- Streamlined cover for a drone's right front arm and motor pod; the spar inside carries the thrust.
- Datum: on the ground, midway between the legs; x right, y forward, z up.
- Spar: 25 mm round, level at z 402, from (0, 112) through the pod's axis at (500, 265). It bends: the cover tilts against the hull by 0.011 rad in hover and 0.020 rad at full thrust. The hull's side lies near x = 215.
- Motor bells: 87 mm, from 35 to 62 mm above and below z 402. Blades pass over the pod's rims at 64 mm.
- Lamp: spigot 64.7 × 26.7 mm, facing forward. Light ring: spigot 96.2 mm, under the pod, from 51 mm below z 402 down.
- Cooling plate in the top, 1.2 mm thick, corners (245, 147), (417, 213), (417, 261), (245, 217), with M3 studs pointing down at (262, 160), (360, 197), (358, 240). Two warm controllers hang under it.
- Motor leads run beside the spar. Rain. 50 a year.

Since the spar takes the thrust, this piece only has to be light, smooth and hollow. I print arm and pod as one in PA12, with a 1 mm skin, and paint it. Only the outside flares at the root, so the skin thickens there from 1 mm at x = 234 to about 3 to 8 mm at the hull.

Two ribs, 2 mm thick, hold it on the spar at 255 and 462 mm from the centre line, with bores of 25.2 mm for adhesive. A screw from below fixes its place at the outer rib. Openings in both ribs pass the leads.

The arm stops 2 mm short of the hull. Its upper edge lies about 48 mm above the spar, so it moves 0.5 mm in hover and 1.0 mm at full thrust. A print that strays by 0.3 % between screw and hull can take another 0.7 mm, which leaves 0.3 mm. A gap of 0.8 mm would be too small: at full thrust even an arm that is true to size would touch the hull, by 0.2 mm, and one that is 0.7 mm too long would touch in hover. Full thrust is still to be tested.

The pod is about 102 mm across at its middle and narrows to 93 at the top, which leaves the bell 2 mm. It ends where the light ring begins.

The cooling plate lies in a recess on three lugs; 9 mm holes in the underside admit a nut driver. Thirty-two slanted slots in the flanks air the controllers.

CAD program (FreeCAD, mm):

```python
"""Right arm."""

import math
import FreeCAD as App
import Part
from FreeCAD import Vector

POD_X, POD_Y, POD_Z = 500, 265, 402
SWEEP = 17  # of the arm from x, in degrees
ARM_Y = POD_Y - POD_X * math.tan(math.radians(SWEEP))  # where both arm axes cross the centre line
SPAR_D = 25
SPAR_FIT = 0.2
M3_CLEAR = 3.4
FLEX_GAP = 2  # from arm to hull: the spar's bend takes 1.0 at full thrust, a print that strays 0.7
FAIRING_WALL = 1  # skin of arm and pod
BELT = 368
WATERLINES = [
    (379, -391, (62, -386), (113, -363), (146, -324), (182, -240), (207, -100), (216, 0), (219, 110), (213, 240), (191, 315), (135, 415)),
    (394, -373, (59, -369), (108, -350), (141, -313), (178, -234), (205, -100), (215, 0), (219, 110), (213, 240), (191, 315), (135, 415)),
    (411, -335, (55, -331), (99, -316), (132, -285), (169, -217), (199, -97), (212, 0), (218, 110), (213, 240), (191, 315), (135, 415)),
    (438, -284, (48, -280), (88, -264), (121, -240), (157, -189), (188, -88), (206, 4), (215, 110), (212, 240), (191, 315), (135, 415)),
    (472, -218, (40, -213), (75, -197), (106, -175), (138, -135), (170, -62), (193, 14), (210, 114), (211, 240), (190, 315), (135, 415)),
    (500, -156, (35, -151), (66, -136), (95, -114), (123, -86), (154, -32), (180, 28), (203, 120), (209, 240), (190, 315), (135, 415)),
    (530, -85, (30, -80), (57, -66), (83, -47), (108, -25), (135, 8), (162, 50), (192, 130), (206, 240), (189, 315), (135, 415)),
]
LEVELS = [175, 215, 255, 290, 320, 345, 364, 378, 387, 395, 403, 412, 424, 439, 455, 472, 491, 510, 530]
EDGE_R = 7
POD_HALF = 61
RING_H = 10
BARREL = [(48.5, -POD_HALF), (51, 8), (46.5, POD_HALF)]
POD_SLOT = (65, 27)
ARM_ROOT, ARM_TIP, ARM_PITCH = (200, 102, 240, 14, 442, 383), (500, 228, 302, 11, 423, 379), 3
ARM_FLARE = [(204, 13), (213, 7), (219, 3.2), (225, 1), (234, 0)]  # x, and how far the root swells there
ARM_RIBS, ARM_SCREW_SEAT = (255, 462), 15  # along the spar; a screw from below locates the outer rib on it
TOP_PLATE, TOP_PLATE_T = [(245, 147, 3), (417, 213, 14), (417, 261, 14), (245, 217, 3)], 1.2
PLATE_STUDS, PLATE_LUG, NUT_ACCESS = ((262, 160), (360, 197), (358, 240)), (9, 2.2), 9  # flush studs; their nuts are reached through the arm's underside
VENTS, VENT_PITCH, VENT_W, VENT_FRONT, VENT_REAR = 8, 5.6, 2.2, 282, 314


def inset(points, by):
    """An anticlockwise polygon with every side moved inward; corner radii, where given, go with it."""
    out = []
    for a, b, c in zip(points[-1:] + points, points, points[1:] + points[:1]):
        u = (Vector(*b[:2]) - Vector(*a[:2])).normalize()
        v = (Vector(*c[:2]) - Vector(*b[:2])).normalize()
        n = Vector(-u.y - v.y, u.x + v.x, 0) * (by / (1 + u.dot(v)))
        out.append((b[0] + n.x, b[1] + n.y, *(r and max(r - by, 1) for r in b[2:])))
    return out


def outline(points, radius=0):
    """A polygon with rounded corners; a corner's third number is its radius."""
    corners = []
    for a, b, c in zip(points[-1:] + points, points, points[1:] + points[:1]):
        r = b[2] if len(b) > 2 else radius
        p = Vector(*b[:2])
        u = (p - Vector(*a[:2])).normalize()
        v = (Vector(*c[:2]) - p).normalize()
        half = u.getAngle(v) / 2
        reach = r * math.tan(half)
        middle = p + (v - u).normalize() * (r / math.cos(half) - r)
        corners.append((p - u * reach, middle, p + v * reach))
    edges = []
    for corner, following in zip(corners, corners[1:] + corners[:1]):
        edges.append(Part.Arc(*corner).toShape())
        edges.append(Part.makeLine(corner[2], following[0]))
    return Part.Wire(edges)


def placed(shape, place):
    return shape.transformed(place.toMatrix())


def block(x0, x1, y0, y1, z0, z1):
    return Part.makeBox(x1 - x0, y1 - y0, z1 - z0, Vector(x0, y0, z0))


def rod(d, start, way, length):
    return Part.makeCylinder(d / 2, length, Vector(start), Vector(way))


def loft(sections):
    return Part.makeLoft(sections, True, False, False, 8)


def cut(shape, *tools):
    """The shape less the tools, which may overlap each other."""
    for tool in tools:
        shape = shape.cut(tool)
    return shape


def arm_row(x):
    t = (x - ARM_ROOT[0]) / (ARM_TIP[0] - ARM_ROOT[0])
    return [a + (b - a) * t for a, b in zip(ARM_ROOT, ARM_TIP)][1:]


def arm_top(x, y):
    rear, front, _, top, _ = arm_row(x)
    return Vector(x, y, top - (y - (rear + front) / 2) * math.tan(math.radians(ARM_PITCH)))


def arm_top_placement():
    origin = arm_top(0, 0)
    x_dir = arm_top(1, 0) - origin
    z_dir = x_dir.cross(arm_top(0, 1) - origin)
    return App.Placement(origin, App.Rotation(x_dir, z_dir.cross(x_dir), z_dir, "ZXY"))


SPAR = App.Placement(Vector(0, ARM_Y, POD_Z), App.Rotation(Vector(0, 0, 1), SWEEP))
POD = App.Placement(Vector(POD_X, POD_Y, POD_Z), App.Rotation(Vector(0, 0, 1), SWEEP))
ARM_TOP = arm_top_placement()
YZ = App.Rotation(Vector(0, 1, 0), Vector(0, 0, 1), Vector(1, 0, 0), "ZXY")


def waterline(z):
    """The hull's half-breadths at any height, on cubics through the table; plumb below its first row."""
    rows = [[Vector(0, r[1], 0)] + [Vector(x, y, 0) for x, y in r[2:]] for r in WATERLINES]
    zs = [r[0] for r in WATERLINES]
    if z <= zs[0]:
        return rows[0]
    last = len(zs) - 1
    k = min(sum(z > h for h in zs), last) - 1
    h = zs[k + 1] - zs[k]
    t = (z - zs[k]) / h

    def rate(i, j):
        if i == 0:
            return Vector()
        after = min(i + 1, last)
        return (rows[after][j] - rows[i - 1][j]) * (1 / (zs[after] - zs[i - 1]))

    return [a * ((1 + 2 * t) * (1 - t) ** 2) + rate(k, j) * (h * t * (1 - t) ** 2) + b * (t * t * (3 - 2 * t)) + rate(k + 1, j) * (h * t * t * (t - 1))
            for j, (a, b) in enumerate(zip(rows[k], rows[k + 1]))]


def hull_section(z):
    plan, points = ([Vector(-p.x, p.y, 0) for p in half[:0:-1]] + half for half in map(waterline, (BELT, z)))
    knots = [sum(((b - a).Length for a, b in zip(plan[:k], plan[1:k + 1])), 0.0) for k in range(len(plan))]
    ring = [p + Vector(0, 0, z) for p in points]
    spline = Part.BSplineCurve()
    spline.interpolate(Points=ring, Parameters=knots)
    return Part.Wire([spline.toShape(), Part.makeLine(ring[-1], ring[0])])


def barrel(wall):
    """A pod; its room is open at both ends."""
    side = [Vector(r - wall, 0, z) for r, z in BARREL]
    end = POD_HALF + 1 if wall else POD_HALF
    points = [Vector(0, 0, end), Vector(0, 0, -end)]
    if wall:
        points = [Vector(side[2].x, 0, end)] + points + [Vector(side[0].x, 0, -end)]
    edges = [Part.Arc(*side).toShape()] + Part.makePolygon([side[2]] + points + [side[0]]).Edges
    pod = Part.Face(Part.Wire(edges)).revolve(Vector(0, 0, 0), Vector(0, 0, 1), 360)
    return placed(pod, POD)


def pod_roots(limb):
    """The edges where a limb runs into its pod."""
    return [e for e in limb.Edges if e.BoundBox.XMin > 400 and e.BoundBox.XMax < POD_X - 1]


def arm_section(x, swell):
    """The front arm's six-sided section in the plane at x, its nose a little down."""
    rear, front, bevel, top, low = arm_row(x)
    half, crease, tilt = (front - rear) / 2, (top + low) / 2 - 1, math.tan(math.radians(ARM_PITCH))
    corners = [(half, crease), (half - bevel, top), (bevel - half, top), (-half, crease), (bevel - half, low), (half - bevel, low)]
    section = outline(inset([(rear + half + y, z - y * tilt * (z != low)) for y, z in corners], -swell), 5 + swell)
    return placed(section, App.Placement(Vector(x, 0, 0), YZ))


def arm_body(wall):
    """The right arm with its pod."""
    if wall:
        arm = loft([arm_section(x, -wall * 1.05) for x in (ARM_ROOT[0] - 5, POD_X)])
        return arm.fuse(barrel(wall))
    arm = loft([arm_section(x, 0) for x in (ARM_FLARE[-1][0], POD_X)])
    arm = arm.fuse(loft([arm_section(*row) for row in ARM_FLARE]))
    arm = arm.fuse(barrel(wall))
    return arm.makeFillet(EDGE_R, pod_roots(arm))


def slot(size, y0, y1):
    """An upright oval along y."""
    r, h = size[1] / 2, (size[0] - size[1]) / 2
    wire = Part.Wire([
        Part.Arc(Vector(r, y0, h), Vector(0, y0, h + r), Vector(-r, y0, h)).toShape(),
        Part.makeLine(Vector(-r, y0, h), Vector(-r, y0, -h)),
        Part.Arc(Vector(-r, y0, -h), Vector(0, y0, -h - r), Vector(r, y0, -h)).toShape(),
        Part.makeLine(Vector(r, y0, -h), Vector(r, y0, h)),
    ])
    return Part.Face(wire).extrude(Vector(0, y1 - y0, 0))


def top_plate_zone(by, z0, z1):
    zone = Part.Face(outline(inset(TOP_PLATE, by))).extrude(Vector(0, 0, z1 - z0))
    return placed(zone.translated(Vector(0, 0, z0)), ARM_TOP)


def arm_vents():
    """Four rows of slanted slots, a chevron on each flank."""
    slots = []
    for first, flank in ((VENT_FRONT, 1), (VENT_REAR, -1)):
        for k in range(VENTS):
            x = first + k * VENT_PITCH
            rear, front, _, top, low = arm_row(x)
            y = (front if flank > 0 else rear) - flank * 5 - 11
            crease = (top + low) / 2 - 1 - flank * (front - rear) / 2 * math.tan(math.radians(ARM_PITCH))
            for a, b in ((7, 19), (-8, -17)):
                corners = [(x, crease + a), (x + VENT_W, crease + a), (x + VENT_W + 4, crease + b), (x + 4, crease + b)]
                wire = Part.makePolygon([Vector(u, y, z) for u, z in corners + corners[:1]])
                slots.append(Part.Face(wire).extrude(Vector(0, 22, 0)))
    return slots


def make_right_arm():
    ribs = [placed(block(u - 1, u + 1, -90, 90, -60, 60), SPAR) for u in ARM_RIBS]
    ways = [placed(block(u - 2, u + 2, *sorted((s * 15, s * reach)), -14, 14), SPAR) for u, reach in zip(ARM_RIBS, (46, 33)) for s in (1, -1)]
    down = ARM_TOP.Rotation.multVec(Vector(0, 0, -1))
    studs = [ARM_TOP.multVec(Vector(x, y, -TOP_PLATE_T)) for x, y in PLATE_STUDS]

    screw_boss = placed(rod(8.4, (ARM_RIBS[1], 0, 0), (0, 0, -1), 40), SPAR)
    room = cut(arm_body(FAIRING_WALL), top_plate_zone(-2, -TOP_PLATE_T - 1.4, 5), *ribs, screw_boss)
    hull = loft([hull_section(z) for z in LEVELS]).translated(Vector(FLEX_GAP, 0, 0))
    arm = cut(arm_body(0), room, hull, top_plate_zone(-0.2, -TOP_PLATE_T, 5), top_plate_zone(3.5, -6, 5))

    for stud in studs:
        arm = arm.fuse(rod(PLATE_LUG[0], stud, down, PLATE_LUG[1])).removeSplitter()
        arm = cut(arm, rod(M3_CLEAR, stud, down, PLATE_LUG[1]), rod(NUT_ACCESS, stud + down * 30, down, 50))

    arm = cut(arm, placed(rod(SPAR_D + SPAR_FIT, (ARM_RIBS[0] - 3, 0, 0), (1, 0, 0), ARM_RIBS[1] - ARM_RIBS[0] + 9), SPAR))
    for d, z in ((3.2, 0), (6, -ARM_SCREW_SEAT)):
        arm = cut(arm, placed(rod(d, (ARM_RIBS[1], 0, z), (0, 0, -1), 40), SPAR))
    arm = cut(arm, *ways, *arm_vents())
    pod_at = Vector(POD_X, POD_Y, POD_Z)
    arm = cut(arm, slot(POD_SLOT, 40, 60).translated(pod_at))
    arm = cut(arm, block(-60, 60, -60, 60, -POD_HALF - 1, RING_H - POD_HALF).translated(pod_at))  # the light ring ends the pod
    return arm.removeSplitter()


result = make_right_arm()
Part.show(result)
```
